Each foot of a router's gantry is a steel weldment with a top plate above and a bearing plate on guide blocks below, and this upright wall joins the two on the side that faces the wet trough. Taking z from the top plate's underside and x outward from the wall's trough-side face, the top plate meets only the middle 200 mm of the wall's length, the bearing plate's edge meets the wall at x = 10 from z = -77 to -65, the end plates stand 354 mm apart, the fixed bed lies below z = -125, the trough's rim ends at x = -13 and the rail's bar starts at x = 25. It carries 1.8 kN of weight from a rail line 45 mm out, and 2.4 kN lengthwise; 240 are needed a year.

The weight comes up from a line beside the wall, so the wall bends as well as presses. It is weakest at the top plate, which holds only 200 mm of its length. In 10 mm S235, with a lever of 40 mm to its middle, 1.8 kN gives 72 N m on a section modulus of 200 x 10² / 6 = 3330 mm³, or 22 MPa, under a tenth of the steel's yield strength. The lengthwise force adds 1.2 MPa of shear.

It is a plain rectangle, 354 x 119 mm, laser-cut and welded in. The length fills the space between the end plates. The height does more than reach the bearing plate: the wall runs on below it as a skirt and stops 6 mm above the bed. That shields the blocks from spray out of the trough, and leaves room for the foot to pass along the whole bed.

CAD program (build123d, mm):

```python
"""Saddle wall."""

from build123d import *

def both(offset, middle=0):
    return middle - offset, middle + offset


SADDLE_HALF, SADDLE_END_T, SADDLE_WALL_T = 185, 8, 10
SADDLE_BAY = SADDLE_HALF - SADDLE_END_T
DECK_Z = 815
SADDLE_SKIRT = 696


def block(xs, ys, zs, mode=Mode.ADD):
    with Locations((sum(xs) / 2, sum(ys) / 2, sum(zs) / 2)):
        Box(abs(xs[1] - xs[0]), abs(ys[1] - ys[0]), abs(zs[1] - zs[0]), mode=mode)


with BuildPart() as wall:
    block((0, SADDLE_WALL_T), both(SADDLE_BAY), (SADDLE_SKIRT - DECK_Z, 0))

result = wall.part
```
